A soft silicone face needs a hard form beneath it, which staff can remove to reach the eye and jaw drives. The datum is the nodding axis: x sideways, y to the rear, z up.

- The face is 2 mm thick. The head outside it is 142 mm wide and reaches y = −107 at z = 132; at z = 50 it is 120 mm wide.
- The face has thirteen buttons with 6 mm stems and 8 mm heads: ten for this form, five a side, and three for the jaw.
- Frame: a flat face at y = −45, with screw holes at x = ±12, z = 134 for 2.9 mm screws.
- Eyelids: balls of 14.4 mm radius at (±31, −86, 90).
- Lower teeth: tops at z = 28 with the jaw shut. The jaw opens 12° downward.
- A rear cap ends on a plane through y = 19.8 at z = 0, which leans forward 1 mm in 6. The face's 2 mm hem folds in between.

Loads are skin tension and touch. We build 60 a year.

The shell must follow a face on the outside and clear mechanisms on the inside, so it is sintered in PA12. It stays unpainted, because the skin hides it.

The outside lies 2 mm under the head's surface, and the wall is 3 mm. Ten 6 mm holes take the buttons. Each has a 9 mm flat seat inside, so the 8 mm heads bear evenly.

Two wells lead from the forehead to the frame, with 3 mm floors under the screw heads. The screws go in from the front, before the face is put on.

Each eye window is 41 × 42 mm with 9 mm corners, wide enough for the whole lid ball. Below z = 36.5 the front is cut away for jaw and throat. A 2.5 mm shelf there backs the upper lip, 8.5 mm above the teeth.

The rear edge stops 1.8 mm short of the cap, which squeezes the 2 mm hem.

CAD program (build123d, mm):

```python
"""Skull front."""

import math
from bisect import bisect
from functools import cache
from build123d import *

CLEAR = {2: 2.4, 2.5: 2.9, 3: 3.4, 4: 4.5, 5: 5.5, 6: 6.6, 8: 9}  # ISO 273 medium
EYE_Z = 90
HEAD = ((-87, -39, 14, 39, -39, 39, 2, 0), (-72, -24, 14, 40, -40, 40, 2, 0), (-64, -16, 17, 41, -42, 41, 2, 0), (-54, -10, 25, 41, -48, 42, 2, 0.04), (-38, -8.5, 41, 42, -66, 45, 2, 0.17),
        (-20, -8, 57, 45, -84, 49, 2, 0.28), (-9, -4.5, 60, 49, -94, 52, 2, 0.28), (0, 2, 58, 52, -98.5, 54, 2, 0.24), (28, 28, 44, 60, -105, 61, 2.15, 0.1),
        (60, 60, 28, 67, -107, 68, 2.45, 0.03), (100, 100, 12, 70, -108, 73, 2.6, 0.03), (132, 132, 4, 71, -107, 71, 2.35, 0.04), (158, 156, 0, 65, -98, 61, 2.2, 0.03),
        (186, 178, 0, 51, -80, 43, 2.1, 0.02), (214, 193, 0, 30, -55, 18, 2, 0), (242, 199, 0, 8, -28, -9, 2, 0))
MOUTH_Z = 29
SKIN, SKULL, HEM = 2, 3, 2  # the skin is heat-cured liquid silicone, Shore A 3; its hem is clamped between the skull's halves
MASK_EDGE = Plane((0, 20, 0), z_dir=(0, 6, 1))  # where face and skull cap meet under the wig
BUTTON_D = 6
BUTTON_HEAD = 8
BUTTON_SPOTS = ((124, 10), (124, 32), (56, 28), (44, 12), (40, 48))
MOUNT_FRONT = -45
MOUNT_Z = 134
SKULL_PITCH = 24
TEETH_H = 7


@cache
def slopes(rows):
    rates = [[(v - u) / (b[0] - a[0]) for u, v in zip(a, b)] for a, b in zip(rows, rows[1:])]
    return [rates[0], *([2 * p * q / (p + q) if p * q > 0 else 0 for p, q in zip(a, b)] for a, b in zip(rates, rates[1:])), rates[-1]]


@cache
def row_at(rows, level):
    """The sizes at a level, on curves through the rows that never overshoot them, and run straight on past the ends."""
    inside = min(max(level, rows[0][0]), rows[-1][0])
    k = min(bisect([r[0] for r in rows], inside), len(rows) - 1) - 1
    h = rows[k + 1][0] - rows[k][0]
    t = (inside - rows[k][0]) / h
    return [(1 + 2 * t) * (1 - t) ** 2 * a + t * (1 - t) ** 2 * h * p + t * t * (3 - 2 * t) * b + t * t * (t - 1) * h * q + (level - inside) * (q if t else p)
            for a, b, p, q in zip(rows[k], rows[k + 1], slopes(rows)[k], slopes(rows)[k + 1])][1:]


def sin(angle):
    return math.sin(math.radians(angle))


def cos(angle):
    return math.cos(math.radians(angle))


def spaced(first, last, steps):
    return [first + (last - first) * k / steps for k in range(steps + 1)]


def all_round(count, front=1.0):
    """Turns once round; front under 1 crowds them toward the front."""
    return [180 * (front * u + (1 - front) * u ** 3) for u in spaced(-1, 1, count)[:-1]]


def both_sides(half):
    """A symmetric outline, or set of places, from its half."""
    return [*half, *((-x, y) for x, y in reversed(half) if x)]


def mound(x, z, wide, high, power=1.0):
    return math.exp(-((x / wide) ** 2 + (z / high) ** 2) ** power)


def oval(turn, x, half, front, back, fullness, drawn_back=0):
    reach = (abs(sin(turn)) ** fullness + abs(cos(turn)) ** fullness) ** (-1 / fullness)
    across, along = reach * sin(turn), reach * cos(turn)
    return x + half * across, (front + back) / 2 - (back - front) / 2 * along + drawn_back * across ** 2


def normal(skin, level, turn):
    u = [a - b for a, b in zip(skin(level, turn + 0.5), skin(level, turn - 0.5))]
    v = [a - b for a, b in zip(skin(level + 0.8, turn), skin(level - 0.8, turn))]
    n = [u[1] * v[2] - u[2] * v[1], u[2] * v[0] - u[0] * v[2], u[0] * v[1] - u[1] * v[0]]
    return tuple(c / math.hypot(*n) for c in n)


def lifted(skin, by):
    return lambda level, turn: tuple(p + by * n for p, n in zip(skin(level, turn), normal(skin, level, turn)))


def spot(skin, level, turn, by=0.0):
    """A place on a skin, with z pointing out of it."""
    return Plane(lifted(skin, by)(level, turn), z_dir=normal(skin, level, turn)).location


def flat_ends(rings):
    """The first and last ring of points pressed flat, so that a loft can be capped there."""
    for k in (0, -1):
        points = [Vector(p) for p in rings[k]]
        centre = sum(points, Vector()) / len(points)
        up = sum(((a - centre).cross(b - centre) for a, b in zip(points, points[1:] + points[:1])), Vector()).normalized()
        rings[k] = [p - up * (p - centre).dot(up) for p in points]
    return rings


def curve(points, closed=False):
    return Edge.make_spline([Vector(p) for p in points], periodic=closed, parameters=list(range(len(points) + closed)))


def body(skin, levels, turns=tuple(all_round(24)), strips=1, ridged=False):
    """The solid inside a skin: smooth all round, or with a ridge at each turn."""
    rings = flat_ends([[skin(level, turn) for turn in turns] for level in levels])
    parted = lambda edge: Wire([edge.trim(k / strips, (k + 1) / strips) for k in range(strips)] if strips > 1 else [edge])
    return Solid.make_loft([Wire.make_polygon(ring) if ridged else parted(curve(ring, True)) for ring in rings])


def head_skin(step, turn):
    """Head and neck with eye sockets and muzzle, but without the soft features. The sections slope like the jaw line."""
    z, rise, half, front, back, fullness, taper = row_at(HEAD, step)
    x, y = oval(turn, 0, half, front, back, 2 + (fullness - 2) * (1 + cos(turn)) / 2)
    x, z = x * (1 - taper * cos(turn)), z + rise * (y - front) / (back - front)
    if abs(turn) < 90:
        y += 7 * mound(abs(x) - 27, z - 92, 17, 13) - 5.5 * mound(x, z - 32, 22, 14)
    return x, y, z


HEAD_LEVELS = (*spaced(-84, 0, 14)[:-1], *spaced(0, 128, 16), *spaced(137, 242, 9))


@cache
def head_body(depth):
    """The solid that lies this deep under the head's skin."""
    return body(lifted(head_skin, -depth), (HEAD[0][0] - 2 - depth, *HEAD_LEVELS), all_round(44, 0.65))


CUT = Mode.SUBTRACT


def boss(d, low, high, places=((0, 0),), mode=Mode.ADD):
    """Cylinders along z of each place."""
    with Locations(*places), Locations((0, 0, (low + high) / 2)):
        Cylinder(d / 2, high - low, mode=mode)


def bore(d, low, high, places=((0, 0),)):
    boss(d, low, high, places, CUT)


def prism(plane, points, low, high, radius=0):
    """An outline, with its corners rounded, extruded between two distances from a plane."""
    with BuildSketch(plane.offset(low)) as outline:
        Polygon(*points, align=None)
        if radius:
            fillet(outline.vertices(), radius)
    return Solid.extrude(outline.sketch.face(), plane.z_dir * (high - low))


def frame(origin, z, x=None):
    return Plane(origin, x_dir=x, z_dir=z).location


def along_y(points, y=0, way=1):
    return [frame((x, y, z), (0, way, 0)) for x, z in points]


def hole_square(wide, high=None, about=(0, 0)):
    return sorted({(about[0] + i * wide / 2, about[1] + j * (wide if high is None else high) / 2) for i in (-1, 1) for j in (-1, 1)})


def either_side(spots):
    return [(level, turn * side) for level, turn in spots for side in (1, -1)]


def skull_buttons():
    return [spot(head_skin, *at, -SKIN) for at in either_side(BUTTON_SPOTS)]


def skull_half(depth, y, way):
    """A shell that begins this deep under the skin, with two screw wells to the skull mount."""
    wells = along_y(hole_square(SKULL_PITCH, 0, (0, MOUNT_Z)), y, way)
    with BuildPart() as room:
        add(head_body(depth + SKULL))
        bore(10.5, 0, 90, wells)
    with BuildPart() as skull:
        add(head_body(depth))
        add(room.part, mode=CUT)
        split(bisect_by=MASK_EDGE.offset(-0.2 if way > 0 else -HEM), keep=Keep.TOP if way > 0 else Keep.BOTTOM)
        bore(CLEAR[3], 0, 3, wells)
        bore(6.5, 3, 90, wells)
    return skull.part


NECKLINE = Plane((0, 0, -15), z_dir=(0, -0.16, 1))

palate = MOUTH_Z + 0.5 + TEETH_H
with BuildPart() as skull:
    add(skull_half(SKIN, MOUNT_FRONT, -1))
    add(prism(Plane.YZ, [(-130, palate), (-76, palate), (-44, 28), (-22, 0), (-22, -50), (-130, -50)], -90, 90), mode=CUT)  # room for jaw and throat
    split(bisect_by=NECKLINE)
    for way in (1, -1):
        add(prism(Plane.XZ, [(way * x, EYE_Z + z) for x, z in ((9, -18), (50, -18), (50, 24), (9, 24))], 55, 130, 9), mode=CUT)
    add(prism(Plane.XY, both_sides([(0, -106.5), (10, -105), (20, -100), (20, -88)]), palate, palate + 2.5))
    bore(BUTTON_D, -SKULL - 1, 1, skull_buttons())
    bore(BUTTON_HEAD + 1, -SKULL - 3, -SKULL + 0.5, skull_buttons())

result = skull.part
```
